A robot's wrist tilts between two cheeks. A reducer holds it on one side. On the other it needs a pivot that two 6 mm motor leads can pass through.

Depths count inward from the cheek's outer face.
- Cheek: aluminium, 48 mm bore from 0 to 17, with four M4 threads on a 58 mm circle in the outer face.
- Wrist: a ball bearing, 40 × 52 × 7, is pressed into it from 20 to 27. Its inner ring must slide on, since the pivot goes in last, from outside.
- The reducer fixes the wrist sideways, so this side must leave it free by about 0.5 mm.
- A cover leaves 16 mm of height over the outer face.
- Radial load: the forearm's 56 N·m peak over some 58 mm between supports, about 1 kN.
- The wrist swings through 240°, and the leads flex at both mouths. 400 a year.

A flanged, hollow stub does it, turned from C45. Strength isn't the reason for steel: 1 kN at 6.5 mm from the cheek, on a section of 40 by 30 mm, makes 1.5 MPa. But the inner ring slides on and rocks for years, and would wear an aluminium seat.

The journal is turned to 39.98 mm, so the ring slides on by hand. It runs from 19.5 to 27 mm deep. Behind it a 43 mm collar stops 0.5 mm short of the ring, which gives the side play.

The 47.96 mm spigot fills the cheek's full 17 mm, and a flange 68 mm across and 4 mm thick takes four M4 screws. Both seats and the bore are turned in one chucking, so the bearing runs true to the cheek.

The 30 mm bore leaves the two leads loose. Both its mouths are rounded to 3 mm, so they don't chafe there. A 1.5 mm chamfer on the inner one would leave two corners for the leads to rub on as the wrist swings, and the 5 mm wall has room for the radius. Blackening and a film of oil keep off rust.

CAD program (CadQuery, mm):

```python
"""Trunnion. z runs outward along the wrist's tilt axis, from the middle between the cheeks.
The cheek's outer face is at z = 52, so a depth in the brief is 52 - z."""

import cadquery as cq

CLEARANCE = {3: 3.4, 4: 4.5, 5: 5.5, 6: 6.6, 8: 9, 10: 11, 16: 18}
PLAY = 0.04
SLIP = 0.02  # play of a bearing's other ring, which slides (H7, g6)
END_FLOAT = 0.5

CHEEK = 52
CHEEK_GAP = 35
J5_BEARING, TRUNNION, TRUNNION_BORE = (40, 52, 7), 48, 30  # 6808
WRIST_HALF = 32
TRUNNION_TOP, TRUNNION_JOURNAL, TRUNNION_SEAT = CHEEK + 4, J5_BEARING[0] - SLIP, (WRIST_HALF - J5_BEARING[2], WRIST_HALF + END_FLOAT)
TRUNNION_BLANK = [
    (TRUNNION_BORE / 2, TRUNNION_SEAT[0]),
    (TRUNNION_JOURNAL / 2 - 0.5, TRUNNION_SEAT[0]),
    (TRUNNION_JOURNAL / 2, TRUNNION_SEAT[0] + 0.5),
    (TRUNNION_JOURNAL / 2, TRUNNION_SEAT[1]),
    (21.5, TRUNNION_SEAT[1]),
    (21.5, CHEEK_GAP),
    ((TRUNNION - PLAY) / 2 - 0.5, CHEEK_GAP),
    ((TRUNNION - PLAY) / 2, CHEEK_GAP + 0.5),
    ((TRUNNION - PLAY) / 2, CHEEK),
    (34, CHEEK),
    (34, TRUNNION_TOP - 0.5),
    (34 - 0.5, TRUNNION_TOP),
    (TRUNNION_BORE / 2, TRUNNION_TOP),
]

trunnion = (
    cq.Workplane("XZ")
    .polyline(TRUNNION_BLANK)
    .close()
    .revolve(360, (0, 0, 0), (0, 1, 0))
    # both mouths of the bore
    .faces("<Z or >Z")
    .edges(cq.selectors.RadiusNthSelector(0))
    .fillet(3)
    # screw holes through the flange
    .faces(">Z")
    .workplane(origin=(0, 0, 0))
    .polarArray(58 / 2, 45, 360, 4)
    .hole(CLEARANCE[4])
)

result = trunnion
```
